Chassis of a tabletop machine that presses tobacco into a rod and pushes it into a paper tube. 50,000 a year; the whole machine must stay under 1.2 kg. Datum: middle of the 73 mm chamber's axis; x right, y back, z up, in mm.
- Press bar, 7.28 high: slides 12.4 back with 0.12 play; presses forward with 150 N.
- Cutter and cover: seats at z 3.7; M3 at (−30, −7.4), (−4, −7.4), (22, −7.4), (33.5, −7.4) and (±15, 36.7); the cover also hooks on four 4 mm studs, at x 42.5 and 52, y −7.4 and 7.2.
- Nozzle: 9.97 shank, 6.4 long, stops at x −43.
- Lever shaft: two 12.8 bushes at y 70, z 2; flanges at x ±21.3. Its cranks, at x ±27.2, land on the floor at y 81 with the lever up.
- Paper retainer, 4 wide: slides 2.5 back at x −51; its spring, 4.2 × 12, rests against the frame at y 54, z 0.
- Ejector fin: passes the floor at y −3.4 to −0.9.
- Guide rod, 6 × 124: y −6.6, z −17.5.
- M3 below: arm pivot (−5, 81) at z −11.3; motor plate (−45, 48), (−31, 80), (16, 81) at z −22; board (40, 57), (52, 24.5), (62.5, 24.5) at z −16.9.
- Housing screws: (−42.8, 24), (61.5, 17), (38, 83), (−45, 64).

Nearly every moving piece takes its position from this one, so I make it a single casting and machine only the fits and threads. Aluminium A380 keeps the mass down; zinc would weigh 2.5 times as much.

The floor is 2.8 mm thick. The press bar's guide rises 7.4 mm from it, all in one half of the die, so the parting line adds no scatter to the 0.12 mm play. The chamber's front wall takes the 150 N. It is a channel of two walls, 2.6 mm thick at the foot, stiffer than one wall and without a thick lump.

Both bush seats are reamed to 13 mm in one pass, and a gap in the floor between the lugs makes room for the reamer. It comes in from the right, as a rib closes the left side. A plain floor from x 33.5 to 44.5 would stand 0.8 mm into its path, so that strip has a groove along y 70, 7.2 mm wide and 1.2 mm deep, which leaves 1.6 mm of floor. The nozzle's seat is bored to 10 mm, with a cross hole tapped from below for its set screw. A slot, 2.7 mm wide at its narrowest, lets the ejector's fin through. Round posts reach down to the motor plate, board and arm pivot. Walls have 1.5° of draft, and the guide rod's lugs 1°.

The part in FreeCAD (millimetres):

```python
"""Frame. The brief's datum lies at (-11, -38, 71) here; the compactor is the press bar."""

from math import atan2, copysign, cos, degrees, pi, radians, sin, sqrt, tan
import FreeCAD as App
import Part
from FreeCAD import Vector

MID = -11  # middle of the chamber and the lever's toggle
AXIS_Y, AXIS_Z, CHAMBER_L, CHAMBER_H = -38, 71, 73, 7.4  # for 84 and 100 mm tubes, with 69 and 75 mm of room
LEFT, RIGHT = MID - CHAMBER_L / 2, MID + CHAMBER_L / 2
FLOOR, ROOF, UNDER = AXIS_Z - CHAMBER_H / 2, AXIS_Z + CHAMBER_H / 2, 64.5
FRAME_FRONT, FRAME_END, FRAME_DRAFT, SEAT_FACE, SEAT_R, SEAT_LOW = -49.2, 68, 1.5, -54, 6.5, 61
FRAME_SCREWS = [(-53.8, -14), (50.5, -21), (27, 45), (-56, 26)]
BEAM_Y = -45.4
CUTTER_SCREWS = [(MID + x, BEAM_Y) for x in (-30, -4, 22)]
COVER_T = 1
STUDS, STUD_D = [(x, y) for x in (31.5, 41) for y in (BEAM_Y, -30.8)], 4  # the cover's strap hooks on these
NOZZLE_D = 7.9
NOZZLE_SEAT_D = 10
NOZZLE_FLAT = (2.8, 3.2, 4.6)
RETAINER_X = -62
PAD_T = 2
RETAINER_LIFT = 2.5
SPRING_SEAT = 16
PAD_Y = AXIS_Y + NOZZLE_D / 2 + PAD_T
SHAFT_Y = 32
SHAFT_Z = 73
SWING = 90
CRANK_L = 12
CRANK_T = 2
CRANK_NOSE = 5
CRANK_REST = -14
CRANK_IN = 26.2
LINK_L = 27
PLAY = 0.2
COMPACTOR_BACK = 20.5
CLIP_AT = CRANK_IN + CRANK_T
WAVE_L = 3.7
BUSH_D = 13
BUSH_FLANGE = (17, 1.2)
BUSH_AT, LUG_T, LUG_R = CRANK_IN - WAVE_L - BUSH_FLANGE[1], 5, 9


def toggle(angle):
    """The crank pin's y and z, and the compactor pin's y, at a crank angle."""
    y, z = SHAFT_Y - CRANK_L * cos(radians(angle)), SHAFT_Z + CRANK_L * sin(radians(angle))
    return y, z, y - sqrt(LINK_L**2 - (z - AXIS_Z) ** 2)


_, KNEE_Z, WRIST_Y = toggle(CRANK_REST)
PACK_STROKE = toggle(CRANK_REST + SWING)[2] - WRIST_Y
OPEN_BACK, COVER_POST = AXIS_Y + COMPACTOR_BACK + PACK_STROKE, 6.4  # the withdrawn compactor's back
COVER_SCREWS = [(MID + x, OPEN_BACK + COVER_POST / 2 + 0.6) for x in (-15, 15)] + [(MID + 33.5, BEAM_Y)]
WINDOW = [(CLIP_AT - 0.5, -12, 1), (35.5, -12, 1), (35.5, 26), (33.5, 30), (33.5, 41, 3), (BUSH_AT - 0.3, 41, 1),
          (BUSH_AT - 0.3, 12, 1), (CLIP_AT - 0.5, 12, 1)]  # for a toggle; it leaves the floor under the compactor's ear
PIVOT = (-16, 43)
ARM_T = 2
ARM_Z = 57.5
ROD_Y = -44.6
ROD_Z = 53.5
ROD_D = 6
ROD_L = 124
ROD_LUG = 4
ROD_START = FRAME_END + 0.5 - ROD_L
MOTOR_FACE = 47
MOTOR_PLATE_T = 2
MOTOR_POSTS = [(-56, 10), (-42, 42), (5, 43)]
SWITCH_H = 9.7
BUTTON_OUT = 1.3
BOARD_TOP = KNEE_Z - CRANK_NOSE - BUTTON_OUT - SWITCH_H
BOARD_POSTS = [(29, 19), (41, -13.5), (51.5, -13.5)]


def rect(x0, x1, y0, y1, r=0):
    return [(x0, y0, r), (x1, y0, r), (x1, y1, r), (x0, y1, r)]


def prism(corners, z0, z1, taper):
    """Extrudes anticlockwise corners, (x, y) or (x, y, radius), from z0 to z1, narrowing by the taper."""
    height = abs(z1 - z0)
    inset = height * tan(radians(taper))
    start, end, faces = [], [], []
    for i, (x, y, *rest) in enumerate(corners):
        r = rest[0] if rest else 0
        (xa, ya), (xb, yb) = corners[i - 1][:2], corners[(i + 1) % len(corners)][:2]
        a = atan2(y - ya, x - xa)
        turn = (atan2(yb - y, xb - x) - a + pi) % (2 * pi) - pi  # negative at an inner corner
        inward, reach = a + turn / 2 + pi / 2, 1 / cos(turn / 2)
        if not r:
            for ring, z, t in ((start, z0, 0), (end, z1, inset)):
                ring.append([Vector(x + t * reach * cos(inward), y + t * reach * sin(inward), z)])
            continue
        # a rounded corner is part of a cone
        way = copysign(1, turn)
        cx, cy = x + way * r * reach * cos(inward), y + way * r * reach * sin(inward)
        radii = [r, r - way * inset]
        for ring, z, radius in ((start, z0, radii[0]), (end, z1, radii[1])):
            ring.append([Vector(cx - way * radius * cos(q), cy - way * radius * sin(q), z)
                         for q in (inward - turn / 2, inward, inward + turn / 2)])
        if z1 < z0:
            radii.reverse()
        first = inward + (pi if way > 0 else 0) - abs(turn) / 2
        cone = Part.makeCone(radii[0], radii[1], height, Vector(cx, cy, min(z0, z1)), Vector(0, 0, 1), degrees(abs(turn)))
        cone.rotate(Vector(cx, cy, 0), Vector(0, 0, 1), degrees(first))
        faces += [f for f in cone.Faces if isinstance(f.Surface, Part.Cone)]
    for ring in (start, end):
        edges = []
        for here, following in zip(ring, ring[1:] + ring[:1]):
            if len(here) == 3:
                edges.append(Part.Arc(*here).toShape())
            edges.append(Part.LineSegment(here[-1], following[0]).toShape())
        faces.append(Part.Face(Part.Wire(edges)))
    for i in range(len(corners)):
        j = (i + 1) % len(corners)
        side = [start[i][-1], start[j][0], end[j][0], end[i][-1], start[i][-1]]
        faces.append(Part.Face(Part.makePolygon(side)))
    shell = Part.Shell(faces)
    shell.sewShape()
    return Part.Solid(shell)


def turned(corners):
    """Revolves a half section (r, z) about z."""
    points = [Vector(0, -r, z) for r, z in corners]
    return Part.Face(Part.makePolygon(points + points[:1])).revolve(Vector(0, 0, 0), Vector(0, 0, 1), 360)


def post(d, z0, z1, taper=0):
    """A round post from z0 to z1, d across at z1."""
    return turned([(0, z0), (d / 2 + abs(z1 - z0) * tan(radians(taper)), z0), (d / 2, z1), (0, z1)])


def standoff(z):
    """A post hanging from the underside to z, with a rounded foot."""
    rim, neck, tip = Vector(0, -4.4, UNDER), Vector(0, -3.4, UNDER - 0.6), Vector(0, -3.1, z)
    r = 0.8
    up, down = (rim - neck).normalize(), (tip - neck).normalize()
    half = up.getAngle(down) / 2
    bisector = (up + down).normalize()
    start, end = neck + up * (r / tan(half)), neck + down * (r / tan(half))
    middle = neck + bisector * (r / sin(half) - r)
    edges = Part.makePolygon([end, tip, Vector(0, 0, z), Vector(0, 0, UNDER), rim, start]).Edges
    edges.append(Part.Arc(start, middle, end).toShape())
    return Part.Face(Part.Wire(edges)).revolve(Vector(0, 0, 0), Vector(0, 0, 1), 360)


def tapped(z, way, deep=6):
    """A blind M3 hole from the face at z, upward (1) or downward (-1)."""
    return turned([(r, z + way * h) for r, h in [(0, 0), (1.5, 0), (1.5, deep), (1.25, deep), (1.25, deep + 1.5), (0, deep + 2.25)]])


def arch(y, z, r, low):
    """A side view with a round top about (y, z), flaring down to low."""
    lean = radians(2)
    flare = tan(lean)
    foot, top = r + (z - low) * flare + 0.01, r - r * flare + 0.01
    radius = r - 0.01
    offset = top - radius * tan(pi / 4 - lean / 2)  # from the middle to the centre of either rounding
    angles = [lean, pi / 4 + lean / 2, pi / 2]
    right = [Vector(0, y + offset + radius * cos(a), z + 0.01 + radius * sin(a)) for a in angles]
    left = [Vector(0, y - offset - radius * cos(a), z + 0.01 + radius * sin(a)) for a in reversed(angles)]
    edges = Part.makePolygon([left[2], Vector(0, y - foot, low), Vector(0, y + foot, low), right[0]]).Edges
    edges += [Part.Arc(*right).toShape(), Part.LineSegment(right[2], left[0]).toShape(), Part.Arc(*left).toShape()]
    return Part.Face(Part.Wire(edges))


def frame_casting():
    """The frame before drilling"""
    front, back, catch, rx, d = AXIS_Y - 3.55, AXIS_Y + CHAMBER_H / 2, OPEN_BACK - RETAINER_LIFT - 0.7, RETAINER_X, FRAME_DRAFT
    left, right = SEAT_FACE, FRAME_END
    frame = prism([(left, FRAME_FRONT, 1), (right, FRAME_FRONT, 1), (right, -30, 2), (56, -30, 2), (56, -9, 2), (33.5, -9, 3),
                   (33.5, 37, 3), (32, 41, 3), (32, 49, 2), (-50, 49, 2), (-50, 36, 3), (-67.5, 36, 3), (-67.5, -24.4), (rx - 2.2, -24.4),
                   (rx - 2.2, PAD_Y - 1.8), (rx + 2.2, PAD_Y - 1.8), (rx + 2.2, -24.4), (left, -24.4)], UNDER, FLOOR, d)
    window = prism([(MID + x, *rest) for x, *rest in WINDOW], FLOOR, UNDER, d)
    frame = frame.cut(window).cut(window.mirror(Vector(MID, 0, 0), Vector(1, 0, 0)))
    frame = frame.cut(prism(rect(MID - BUSH_AT + 1, MID + BUSH_AT - 1, SHAFT_Y - 3.6, SHAFT_Y + 3.6), FLOOR, UNDER, d))  # lets the reamer pass between the lugs
    frame = frame.cut(prism(rect(MID + 33, 34, SHAFT_Y - 3.6, SHAFT_Y + 3.6), FLOOR, FLOOR - 1.2, d))  # groove that lets it in from the right
    frame = frame.cut(prism(rect(LEFT + 0.3, right - ROD_LUG, front, AXIS_Y - 0.7, 1.2), FLOOR, UNDER, d))  # track
    for y0, y1 in ((FRAME_FRONT + 0.1, FRAME_FRONT + 2.7), (front - 2.6, front)):  # the chamber's front wall is a channel
        frame = frame.fuse(prism(rect(SEAT_FACE + 1, right - 1, y0, y1), FLOOR, ROOF, d))
    frame = frame.fuse(prism(rect(right - ROD_LUG + 0.1, right - 0.1, FRAME_FRONT + 0.4, -30.4, 1), FLOOR, ROOF, d))
    frame = frame.fuse(prism(rect(RIGHT + 1, right - 1, back + 0.1, back + 2.9), FLOOR, ROOF, d))
    for x in (left, right - ROD_LUG):  # lugs of the guide rod
        frame = frame.fuse(prism(rect(x, x + ROD_LUG, FRAME_FRONT, 2 * ROD_Y - FRAME_FRONT, 1), UNDER, ROD_Z - 5, 1))
    frame = frame.fuse(prism(rect(left + 0.1, LEFT, BEAM_Y, back, 1.5), UNDER, SEAT_LOW, d))  # boss of the nozzle's set screw
    frame = frame.fuse(prism([(-49.8, 4), (-47.2, 4), (-47.2, 26), (-45, 30), (-45, 46.5, 2), (23, 46.5), (23, 48.8),
                              (-49.8, 48.8, 2)], FLOOR, ROOF, d))  # rib round the window and the cranks' stops
    lugs = [(x, x + LUG_T, SHAFT_Y, SHAFT_Z, LUG_R) for x in (MID - BUSH_AT, MID + BUSH_AT - LUG_T)]
    for x0, x1, y, z, r in [(SEAT_FACE, LEFT, AXIS_Y, AXIS_Z, SEAT_R), *lugs]:  # seats of the nozzle and the two bushes
        side = arch(y, z, r, UNDER).translated(Vector(x0 - 1, 0, 0)).extrude(Vector(x1 - x0 + 2, 0, 0))
        frame = frame.fuse(prism(rect(x0, x1, y - 12, y + 12), UNDER, z + r + 1, 1).common(side))
    for x0, x1, y0, y1 in [(LEFT - 3, LEFT, AXIS_Y, catch), (RIGHT, RIGHT + 3, back, catch)]:  # the compactor's guide
        frame = frame.fuse(prism(rect(x0, x1, y0, y1), FLOOR, ROOF, d))
    for x0, x1, y0, y1 in [(-5.2, -2.2, -24, SPRING_SEAT + 3), (2.2, 5, -24, catch), (2.2, 5, catch + 7.8, SPRING_SEAT + 3)]:  # retainer channel
        frame = frame.fuse(prism(rect(rx + x0, rx + x1, y0, y1), FLOOR, ROOF, d))
    frame = frame.fuse(prism(rect(rx - 3.5, rx + 3.5, SPRING_SEAT - 0.1, SPRING_SEAT + 2.6), FLOOR, ROOF - 0.5, d))
    frame = frame.cut(prism(rect(rx - 1.65, rx + 1.65, SPRING_SEAT - 1, SPRING_SEAT + 4), ROOF, AXIS_Z - 1.6, d))
    for x, y in CUTTER_SCREWS + COVER_SCREWS + STUDS:
        frame = frame.fuse(post(COVER_POST, FLOOR, ROOF, d).translated(Vector(x, y, 0)))
    for x, y in STUDS:
        frame = frame.fuse(post(STUD_D, ROOF, ROOF + COVER_T - 0.05, d).translated(Vector(x, y, 0)))
    for places, z in ((MOTOR_POSTS, MOTOR_FACE + MOTOR_PLATE_T), (BOARD_POSTS, BOARD_TOP), ([PIVOT], ARM_Z + ARM_T + PLAY)):
        for x, y in places:
            frame = frame.fuse(standoff(z).translated(Vector(x, y, 0)))
    for x, y in FRAME_SCREWS:
        frame = frame.cut(post(3.2, FLOOR, UNDER, 3).translated(Vector(x, y, 0)))
    return frame.removeSplitter()


def make_frame():
    frame = frame_casting()
    for x, y in CUTTER_SCREWS + COVER_SCREWS:
        frame = frame.cut(tapped(ROOF, -1).translated(Vector(x, y, 0)))
    for x, y in MOTOR_POSTS:
        frame = frame.cut(tapped(MOTOR_FACE + MOTOR_PLATE_T, 1).translated(Vector(x, y, 0)))
    for x, y in BOARD_POSTS:
        frame = frame.cut(tapped(BOARD_TOP, 1).translated(Vector(x, y, 0)))
    frame = frame.cut(post(3, ARM_Z, FLOOR).translated(Vector(*PIVOT, 0)))
    along = Vector(1, 0, 0)
    shaft = Part.makeCylinder(BUSH_D / 2, 2 * (BUSH_AT + 0.5), Vector(MID - BUSH_AT - 0.5, SHAFT_Y, SHAFT_Z), along)
    frame = frame.cut(shaft)
    nozzle = Part.makeCylinder(NOZZLE_SEAT_D / 2, LEFT - SEAT_FACE + 1.5, Vector(SEAT_FACE - 1, AXIS_Y, AXIS_Z), along)
    nozzle = nozzle.fuse(Part.makeCone(NOZZLE_SEAT_D / 2, 0, 3, Vector(LEFT + 0.5, AXIS_Y, AXIS_Z), along))
    frame = frame.cut(nozzle)
    frame = frame.cut(post(3, SEAT_LOW, AXIS_Z).translated(Vector(SEAT_FACE + NOZZLE_FLAT[0], AXIS_Y, 0)))
    rod = Part.makeCylinder((ROD_D + 0.02) / 2, FRAME_END - ROD_START, Vector(ROD_START, ROD_Y, ROD_Z), along)
    return frame.cut(rod).removeSplitter()


result = make_frame()
Part.show(result)
```
